A robot's front bumper slides 6 mm rearward on two pins, and a block under the floor plate carries each pin, with an M6 thread. From the pin's axis and the plate's underside, the bumper's sliding face lies 52 mm down; the plate has M5 clearance holes on the axis and 19 mm behind it; an 8 mm return spring pushes rearward on the block 45 mm down; a light barrier, whose slot stands 11.5 mm from its foot, must straddle a flag 21 mm inward, with M3 screws 2 and 14 mm behind the axis, 24.8 mm down; and a splash guard stands 28.6 mm behind, with M4 screws 32 and 44 mm down. Driven against a wall, the robot puts about 365 N rearward on each pin; the place is wet, and 6,000 blocks, alike for left and right, are needed a year.

Five neighbours meet this block on different faces, and a piece of sawn 6061-T6 bar gives a flat face to each. The bar is 19.05 × 38.1 mm, cut 51.8 mm high, so the bumper slides 0.2 mm below it. The 19.05 mm width puts the sensor's foot 9.5 mm inward, which brings its slot over the flag.

The pin's M6 thread is 13 mm deep. A pocket 8.5 mm wide and 2.5 mm deep keeps the spring in place. The M3 threads go right through, so the sensor fits either side and one block serves left and right.

A push of 365 N acts about 54 mm under the plate, 19.7 Nm. The block tips about its rear edge, and the front M5 screw, 28.6 mm from it, carries about 620 N, in a thread 11 mm deep. Anodising protects the bar from the wet.

CAD program (FreeCAD, mm):

```python
"""Bumper guide, the way up that it is fitted: y points rearward, z up.

The origin is the middle of its lower face, 9.525 mm behind the pin's axis and 51.8 mm under the plate.
BUMPER_Z, PAN_Z, BUMPER_SPRING_Z, GUIDE_Z and GUARD_BOLT_Z are heights over the floor.
"""

import FreeCAD as App
import Part
from FreeCAD import Vector

BUMPER_Z = (28, 58)
PAN_Z = 110
POST = 19.05
BUMPER_SPRING_Z = 65
GUIDE_L, GUIDE_BOLT = 38.1, 19  # bumper guide block
GUIDE_Z = BUMPER_Z[1] + 0.2
GUARD_BOLT_Z = (66, 78)
X, Y, Z = Vector(1, 0, 0), Vector(0, 1, 0), Vector(0, 0, 1)


PITCH = {3: 0.5, 4: 0.7, 5: 0.8, 6: 1, 8: 1.25, 10: 1.5}


def drilled(shape, hole_list):
    """Cuts each hole; a tapped one has its tap drill three pitches deeper, with the drill's point."""
    for mouth, way, d, depth, tapped in hole_list:
        start = Vector(*mouth)
        core, deep = ((d - PITCH[d]) / 2, depth + 3 * PITCH[d]) if tapped else (d / 2, depth)
        shape = shape.cut(Part.makeCylinder(d / 2, depth, start, way))
        if tapped:
            shape = shape.cut(Part.makeCylinder(core, deep - depth, start + way * depth, way))
        shape = shape.cut(Part.makeCone(core, 0, 0.6 * core, start + way * deep, way))
    return shape.removeSplitter()


GUIDE_H, GUIDE_PIN_Y = PAN_Z - GUIDE_Z, POST / 2 - GUIDE_L / 2
GUIDE_HOLES = [((0, GUIDE_PIN_Y, 0), Z, 6, 13, True), ((0, -GUIDE_L / 2, BUMPER_SPRING_Z - GUIDE_Z), Y, 8.5, 2.5, False),
               *[((0, GUIDE_PIN_Y + dy, GUIDE_H), -Z, 5, 11, True) for dy in (0, GUIDE_BOLT)],
               *[((-POST / 2, GUIDE_PIN_Y + dy, 27), X, 3, POST, True) for dy in (2, 14)],
               *[((0, GUIDE_L / 2, z - GUIDE_Z), -Y, 4, 9, True) for z in GUARD_BOLT_Z]]
width = POST
depth = GUIDE_L
length = GUIDE_H
hole_list = GUIDE_HOLES

bar = Part.makeBox(width, depth, length, Vector(-width / 2, -depth / 2, 0))

result = drilled(bar, hole_list)
Part.show(result)
```
